- Holds one drive wheel of a delivery robot and lets it follow the floor, swinging 6° each way.
- All positions from the pivot axis; y towards the wheel, z up.
- Pivot: 10 mm pin in a clevis slot 34.05 mm wide; two bushes, 12 mm outside, with 1 mm flanges.
- Wheel axle at y = 110: 15 mm round, with level flats 12 mm apart. A cap 42 mm long closes on it from below, with four M5 screws on 18 x 28 mm (across x along).
- Strut eye at y = 152: 12 mm wide, 16 mm round, on an 8 mm pin.
- Front castor's carrier: a flat plate lying at z = 16, with M6 screws at y = 18 and 56.
- Load: 245 N up at the wheel, 66 mm to one side of the arm, and 250 N up at the castor's trailing wheel, 96 mm ahead of the pivot and 36 mm to the same side; double on bumps. Motor torque 10 N m.
- Dry indoor use, some floor water. 400 a year.

Three parallel axes and a flat seat have to agree, so I mill the arm from solid 6061-T6. The outline and both cross bores come from one side in one clamping, which keeps pivot and strut pin parallel.

The width is what the clevis leaves: 34.05 less two flanges and 0.3 mm of play gives 31.75 mm. It is 25.4 mm high at the strut's eye and 28.7 mm under the castor's carrier. Over the axle a hump adds 10 mm to the 25.4 mm, because the M5 holes run 15.4 mm up from the clamp face and would break through without it.

The offset wheel twists the arm with 2 x 245 x 0.066 = 32 N m. In the thinnest place, 31.75 x 16.7 mm above the axle's flat, that is about 15 MPa before the screw holes, far below yield.

The arm's clamp face stops 0.5 mm above the axle's centre, so the cap pulls on the flats and they take the motor's torque. A 12.4 mm slot, 26 mm deep, makes the fork for the strut's eye. A depth of 24 mm is too short: the slot's 5 mm corner radii then narrow it to 11.8 mm at the eye's inner edge, so the 12 mm eye jams 0.3 mm short of its pin hole. At 26 mm the radii lie clear of the eye, and 7.2 mm of metal is left between slot and cap recess.

CAD program (FreeCAD, mm):

```python
"""Swing arm."""

import FreeCAD as App
import Part
from FreeCAD import Vector
import math

SIDES = (1, -1)
CORNERS = [(sx, sy) for sx in SIDES for sy in SIDES]
PITCH = {3: 0.5, 4: 0.7, 5: 0.8, 6: 1, 8: 1.25}  # ISO metric coarse
LEAD_IN = 0.5
CASTOR_H = 86
WHEEL_D = 140
AXLE_Z = WHEEL_D / 2
AXLE_D = 15
AXLE_AF = 12
ARM_L = 110
ARM_W = 31.75
ARM_H = 25.4
AXLE_CAP_L = 42
AXLE_CAP_PITCH = (18, 28)
CLAMP_GAP = 1
ARM_HUMP = 10
ARM_RAMP = 14
AXLE_THREAD = 13
CASTOR_ARM_SCREWS, CASTOR_ARM_THREAD = [(0, 18), (0, 56)], 14
PIVOT_BUSH_D = 12
AXLE_GROOVE = AXLE_D + 0.2
AXLE_CAP_SEAT = AXLE_CAP_L + 1
SHOCK_Y = 42
EYE_W = 12
SHOCK_PIN_D = 8
FORK_W, FORK_L = EYE_W + 0.4, 26  # deep enough that the slot's corner radii lie clear of the eye


def above(points, z):
    return [Vector(x, y, z) for x, y in points]


def grid(pitch, x=0, y=0):
    return [(x + sx * pitch[0] / 2, y + sy * pitch[1] / 2) for sx, sy in CORNERS]


def holes(shape, places, d, depth, into):
    for place in places:
        shape = shape.cut(Part.makeCylinder(d / 2, depth, place, into))
    return shape


def tapped(shape, places, d, depth, into):
    """A blind thread, drilled three pitches deeper."""
    shape = holes(shape, places, d, depth, into)
    return holes(shape, places, d - PITCH[d], depth + 3 * PITCH[d], into)


def lead_in(shape, y, d):
    """The chamfer at the mouth of a reamed bore."""
    for s in SIDES:
        base = Vector(s * (ARM_W / 2 - LEAD_IN), y, 0)
        shape = shape.cut(Part.makeCone(d / 2, d / 2 + LEAD_IN, LEAD_IN, base, Vector(s, 0, 0)))
    return shape


def fillet_along_x(shape, places, r):
    """Rounds the edges that run across the arm at the given (y, z)."""
    edges = [e for e in shape.Edges
             if any((e.CenterOfMass - Vector(0, y, z)).Length < 0.01 for y, z in places)]
    return shape.makeFillet(r, edges)


def arm_blank():
    """From the side; the castor arm lies on its back, and the hump carries the axle clamp's pull."""
    eye_y, nose, seat, hump, toe = ARM_L + SHOCK_Y, -ARM_H / 2, CASTOR_H - AXLE_Z, ARM_H / 2 + ARM_HUMP, ARM_L - AXLE_CAP_L / 2 - ARM_RAMP
    r = ARM_H / 2
    heel = ARM_L + AXLE_CAP_L / 2

    def at(y, z):
        return Vector(-ARM_W / 2, y, z)

    diagonal = r * math.sqrt(0.5)
    pivot_end = Part.Arc(at(nose, 0), at(-diagonal, -diagonal), at(0, -r)).toShape()
    bottom = Part.LineSegment(at(0, -r), at(eye_y, -r)).toShape()
    eye_end = Part.Arc(at(eye_y, -r), at(eye_y + r, 0), at(eye_y, r)).toShape()
    top = Part.makePolygon([
        at(eye_y, r), at(heel, r), at(heel, hump), at(toe + ARM_RAMP, hump),
        at(toe, seat), at(nose, seat), at(nose, 0),
    ])
    outline = Part.Wire([pivot_end, bottom, eye_end] + top.Edges)
    blank = Part.Face(outline).extrude(Vector(ARM_W, 0, 0))
    blank = fillet_along_x(blank, [(heel, hump)], 2)
    return fillet_along_x(blank, [(heel, r), (toe, seat), (nose, seat)], 7.5)


def make_swing_arm():
    """Origin on the pivot; the axle lies ARM_L along y, and the shock's eye in the fork beyond it."""
    eye_y = ARM_L + SHOCK_Y
    arm = arm_blank()

    # Seat of the axle cap, and the groove for the axle's flats
    arm = arm.cut(Part.makeBox(ARM_W, AXLE_CAP_SEAT, ARM_H,
                               Vector(-ARM_W / 2, ARM_L - AXLE_CAP_SEAT / 2, CLAMP_GAP / 2 - ARM_H)))
    arm = arm.cut(Part.makeBox(ARM_W, AXLE_GROOVE, AXLE_AF,
                               Vector(-ARM_W / 2, ARM_L - AXLE_GROOVE / 2, -AXLE_AF / 2)))

    # Fork for the shock's eye
    fork = Part.makeBox(FORK_W, 2 * FORK_L, 2 * ARM_H,
                        Vector(-FORK_W / 2, eye_y + ARM_H / 2 - FORK_L, -ARM_H))
    fork = fork.makeFillet(5, [e for e in fork.Edges if abs(e.CenterOfMass.z) < 0.01])
    arm = arm.cut(fork)

    # Pivot and shock pin
    for y, d in ((0, PIVOT_BUSH_D), (eye_y, SHOCK_PIN_D)):
        arm = holes(arm, [Vector(-ARM_W / 2, y, 0)], d, ARM_W, Vector(1, 0, 0))
        arm = lead_in(arm, y, d)

    arm = tapped(arm, above(grid(AXLE_CAP_PITCH, y=ARM_L), CLAMP_GAP / 2), 5, AXLE_THREAD, Vector(0, 0, 1))
    arm = tapped(arm, above(CASTOR_ARM_SCREWS, CASTOR_H - AXLE_Z), 6, CASTOR_ARM_THREAD, Vector(0, 0, -1))
    return arm.removeSplitter()


result = make_swing_arm()
Part.show(result)
```
